Wanted: the disc that turns a stream of crop spray into droplets by spinning.

- It goes on the lower end of a vertical motor shaft. Datum: the shaft's end. The shaft is 6 mm in diameter with a flat 2.5 mm from its axis over the last 8 mm, and an M3 thread in its end.
- Liquid arrives from a fixed pipe above. The pipe's lowest edge is 6 mm above the datum, 13 mm from the axis, and it points inward and down.
- Flow: up to 5 litres a minute at 3,000 rpm, less at up to 16,000 rpm. The motor gives 0.03 N m continuously.
- Droplets should be even all round.
- Users change it in the field with a hex key.
- Farm chemicals and grit.
- 2,000 a year.

Torque sets the diameter. Throwing 0.083 kg/s off the rim at 3,000 rpm takes 0.083 × 314 × r². At r = 33 mm that is 0.028 N m, just inside the motor's 0.03, so the disc is 66 mm across.

At 16,000 rpm the rim runs at 55 m/s, which stresses a plastic disc by only a few MPa. Acetal stands that, takes up little water and moulds accurately, which helps balance. Injection moulding repeats the fine ribs.

The plate is 2 mm thick. Liquid lands near the hub and spreads before it meets 24 radial ribs, 16 mm long and 1.1 mm thick. They bring it up to disc speed and share it out evenly round the rim. They stand 2.8 mm high, 3 mm below the pipe.

The hub has a D-shaped bore that carries the torque, and the plate closes its lower end, so the shaft stands on it. One M3 screw from below passes a 3.4 mm hole and holds the disc.

The bore is 6.06 mm in diameter, with its flat 2.53 mm from the axis, which leaves 0.03 mm of clearance a side. A bore of exactly the shaft's size, 6 mm with the flat at 2.5 mm, would leave none, and with the scatter of moulding some discs wouldn't slide on by hand.

The model, in CadQuery:

```python
"""Spray disc. z = 0 is its underside; the shaft's end, the brief's datum, is at z = 2."""

import math
import cadquery as cq

DISC_D, DISC_T, DISC_RIBS = 66, 2, 24
SPINNER_SHAFT = 6


def d_shaft(d, flat, low, high):
    """A round with one flat, that far from its axis."""
    half = math.sqrt((d / 2) ** 2 - flat**2)
    return (
        cq.Workplane("XY", origin=(0, 0, low))
        .moveTo(flat, -half)
        .lineTo(flat, half)
        .threePointArc((-d / 2, 0), (flat, -half))
        .close()
        .extrude(high - low)
    )


def make_spray_disc():
    top = cq.Workplane("XY", origin=(0, 0, DISC_T))
    boss = top.circle(10.6 / 2).extrude(6, taper=1.5)
    ribs = top.polarArray(DISC_D / 2 - 9, 0, 360, DISC_RIBS).rect(16, 1.1).extrude(2.8)
    return (
        cq.Workplane("XY")
        .circle(DISC_D / 2)
        .extrude(DISC_T)
        .union(boss)
        .union(ribs)
        .cut(d_shaft(SPINNER_SHAFT + 0.06, SPINNER_SHAFT / 2 - 0.5 + 0.03, DISC_T, 9))  # 0.03 of clearance a side, to slide on by hand
        .cut(cq.Workplane("XY").circle(3.4 / 2).extrude(DISC_T))
    )


result = make_spray_disc()
```
